Between a swinging arm and a suction tool stands a short column that also passes the vacuum on. Its foot rests on a bar 13 mm wide. From the foot's centre, M3 screws come up at (8.5, 4) and (-8.5, -4) and reach 9.5 mm in; 2.5 mm dowels stand 2.5 mm high at (11, -4) and (-11, 4). Vacuum enters at the foot's centre, inside an O-ring 8 mm across. The tool has a round back, 31 mm across, centred 21.5 mm above the foot on the +y side. It brings M3 screws and 5 mm centring sleeves at 11 mm to either side, which reach 8.3 mm and 1.2 mm in, and draws vacuum at its centre through another 8 mm O-ring. Tool and part load it with up to 8 N, 30 mm in front. Fitters want to connect a vacuum gauge here. 200 are built each year.

The outline follows its neighbours: 13 mm thick like the bar, 31 mm wide like the tool's back, with a round top about the tool's centre. Milled 6061 keeps the swinging mass low, about 35 g. The load is only 8 N x 30 mm = 0.24 N m, so the holes decide the thickness: the M3 threads in the foot leave 1 mm of wall.

Two 3.3 mm drillings carry the vacuum. One rises from the foot to the tool's centre height, and the other crosses it from back to front. The back end is threaded M4 for a plug. Foot and front face stay flat where the O-rings press.

A third drilling comes down from the crown to the same point and ends in an M3 thread, with a shallow spot face for a sealing washer. A gauge goes there, and a screw closes it in normal use. The dowel holes are 2.53 mm, so the column lifts off.

The part in FreeCAD (millimetres):

```python
"""Upright."""

import math

import FreeCAD as App
import Part
from FreeCAD import Vector

PITCH = {3: 0.5, 4: 0.7, 5: 0.8, 6: 1.0, 8: 1.25}
SLEEVE = {7: (5.3, 3.0), 5: (3.2, 2.4)}  # centring sleeves by outside diameter: bore, length
DRILL_POINT = 140
AIR_D = 3.3  # drilled air passages
BAR_Y = (-21.0, -8.0)
UPRIGHT_W, TOOL_Z = 31.0, 21.5
UPRIGHT_T = BAR_Y[1] - BAR_Y[0]
UPRIGHT_SCREWS, UPRIGHT_DOWELS = [(8.5, 4.0), (-8.5, -4.0)], [(11.0, -4.0), (-11.0, 4.0)]  # dowels
TOOL_SCREW = 11.0
SIDES = {"+Y": -90, "-Y": 90, "+Z": 0, "-Z": 180}  # turn about x


def at(x, y, z, side="+Z"):
    """A place whose z axis looks out of that side."""
    return App.Placement(Vector(x, y, z), App.Rotation(Vector(1, 0, 0), SIDES[side]))


def on_z(z, points):
    return [(x, y, z) for x, y in points]


def drilled(d, depth):
    return [("drill", d, depth)]


def tapped(d, depth, pitch=None, on_to=None):
    pitch = pitch or PITCH[d]
    return [("drill", round(d - pitch, 1), on_to or depth + 3 * pitch), ("tap", d, depth)]


def sunk(d, depth):
    return [("flat", d, depth)]


def seat(d, depth):
    return [("seat", d, depth)]


def sleeve_seat(d=7, coat=0.0):
    return seat(d + coat, SLEEVE[d][1] / 2 + 0.1)


def reamed(d, depth):
    return [("drill", round(d - 0.14, 1), depth + 1), ("ream", d, depth)]


def lead_in(d, width=0.4):
    return [("chamfer", d + 2 * width, width)]


def cut_holes(body, table):
    """Sinks a table of holes into the body."""
    for name, side, points, cuts in table:
        for point in points:
            place = at(*point, side)
            for kind, d, depth in cuts:
                r = d / 2
                if kind == "chamfer":
                    h = depth + 0.3
                    tools = [Part.makeCone(r - h, r, h, Vector(0, 0, -h))]
                else:
                    tools = [Part.makeCylinder(r, depth, Vector(0, 0, -depth))]
                if kind == "drill":
                    h = r / math.tan(math.radians(DRILL_POINT / 2))
                    tools.append(Part.makeCone(0, r, h, Vector(0, 0, -depth - h)))
                for tool in tools:
                    tool.Placement = place
                    body = body.cut(tool).removeSplitter()
    return body


BACK = Vector(0, 1, 0)


def upright_outline():
    x, y = UPRIGHT_W / 2, -UPRIGHT_T / 2
    low_left, low_right = Vector(-x, y, 0), Vector(x, y, 0)
    left, right = Vector(-x, y, TOOL_Z), Vector(x, y, TOOL_Z)
    crown = Part.Arc(right, Vector(0, y, TOOL_Z + x), left)
    return Part.Face(Part.Wire([
        Part.LineSegment(low_left, low_right).toShape(),
        Part.LineSegment(low_right, right).toShape(),
        crown.toShape(),
        Part.LineSegment(left, low_left).toShape(),
    ]))


UPRIGHT_H, CROWN_SINK = TOOL_Z + UPRIGHT_W / 2, 0.5
UPRIGHT_HOLES = [
    ("holder screws", "+Y", [(s * TOOL_SCREW, UPRIGHT_T / 2, TOOL_Z) for s in (-1, 1)], tapped(3, 9.2, on_to=10.5) + sleeve_seat(5)),
    ("vacuum outlet", "-Y", [(0, -UPRIGHT_T / 2, TOOL_Z)], tapped(4, 4.5, on_to=UPRIGHT_T + 0.5) + lead_in(4, 0.5)),
    ("arm screws", "-Z", on_z(0, UPRIGHT_SCREWS), tapped(3, 10.5)),
    ("arm dowels", "-Z", on_z(0, UPRIGHT_DOWELS), reamed(2.53, 3.5)),
    ("vacuum inlet", "-Z", [(0, 0, 0)], drilled(AIR_D, TOOL_Z)),
    ("gauge tapping", "+Z", [(0, 0, UPRIGHT_H)], tapped(3, 7, on_to=UPRIGHT_W / 2) + sunk(6, CROWN_SINK)),
]

upright = upright_outline().extrude(BACK * UPRIGHT_T)
upright = cut_holes(upright, UPRIGHT_HOLES)

result = upright
Part.show(result)
```
